Four of these arms carry the rotors of an inspection drone and lead the cables out to them. Distances are from the aircraft's centre.

- The root lies in a clamp from 76 to 100 mm, with a channel 28.4 mm wide; the arm may start at 77.
- The motor mount's 25.4 mm square spigot is bonded in from 293 to 321. Two M2.5 screws enter it from above at 306, 9.7 to either side. The spigot is forked, and the gap between its prongs, 21.4 mm wide at their ends, leaves the upper cable hole open.
- An M3 safety screw enters one side at 135, 7 above the middle.
- Cables leave below at 226 through a grommet for an 18 mm hole, and above at 295 through one for a 12 mm hole.
- A cover is held from below by an M3 screw at 192.
- The rotor at 350 lifts 26 N. A hard landing puts 400 N on a foot at 374.
- No carbon laminate is available. 120 a year.

Both neighbours are square, so a square tube sets the rotor upright without a key. Stock tube of 28 x 28 x 1 mm in 6061-T6 is sawn to 244 mm, drilled in a jig and anodised. It weighs about 70 g.

Landing is the worst load. At the clamp's edge the stress is 400 N x 274 mm / 939 mm³ = 117 MPa, about half the yield. Thrust alone gives 7 MPa there.

The 18 mm cable hole weakens the underside at 226. There the moment is only 400 N x 148 mm, and the remaining section takes about 107 MPa. The rise at the hole's edge comes on top, so this is the place to look at after a hard landing.

One wall is too thin for a thread. The cover's screw gets a clinch nut in a 4.2 mm hole, and the mount's screws pass through 2.9 mm holes into the spigot.

The model, in FreeCAD:

```python
"""Arm tube."""

import FreeCAD as App
import Part
from FreeCAD import Vector

ROTOR_R = 350  # centre to rotor axis
ARM_Z = 97
CLEAR = {2: 2.4, 2.2: 2.6, 2.5: 2.9, 3: 3.4}  # clearance holes by screw size
CLINCH_HOLE = 4.2
TUBE, TUBE_WALL = 28, 1
TUBE_FROM, TUBE_TO = 77, 321
SLEEVE_SCREW_X = 192
LOCK_X, LOCK_Z, LOCK_HOLE = 135, 104, 4  # thumb screw that pins the tube
BOX_PORT_X, BOX_GROMMET = 226, (18, 14, 22)  # hole, bore, lip: the bore passes the XT30 and XH plugs
SERVO_PORT_X = 295
SERVO_GROMMET = (12, 9, 15)
FOOT_HOLES = [(-44, -9.7), (-44, 9.7)]


def tube_holes():
    """Place on the outside, direction and diameter of each plain hole in the arm tube."""
    half = TUBE / 2
    return [((LOCK_X, half, LOCK_Z - ARM_Z), (0, -1, 0), LOCK_HOLE),
            ((SERVO_PORT_X, 0, half), (0, 0, -1), SERVO_GROMMET[0]),
            ((BOX_PORT_X, 0, -half), (0, 0, 1), BOX_GROMMET[0]),
            ((SLEEVE_SCREW_X, 0, -half), (0, 0, 1), CLINCH_HOLE),
            *[((ROTOR_R + x, y, half), (0, 0, -1), CLEAR[2.5]) for x, y in FOOT_HOLES]]


length = TUBE_TO - TUBE_FROM
bore = TUBE - 2 * TUBE_WALL

tube = Part.makeBox(length, TUBE, TUBE, Vector(TUBE_FROM, -TUBE / 2, -TUBE / 2))
tube = tube.makeFillet(TUBE_WALL, [e for e in tube.Edges if abs(e.Length - length) < 1e-6])
tube = tube.cut(Part.makeBox(length, bore, bore, Vector(TUBE_FROM, -bore / 2, -bore / 2)))
for at, way, d in tube_holes():
    tube = tube.cut(Part.makeCylinder(d / 2, 2 * TUBE_WALL, Vector(*at), Vector(*way)))

result = tube
Part.show(result)
```
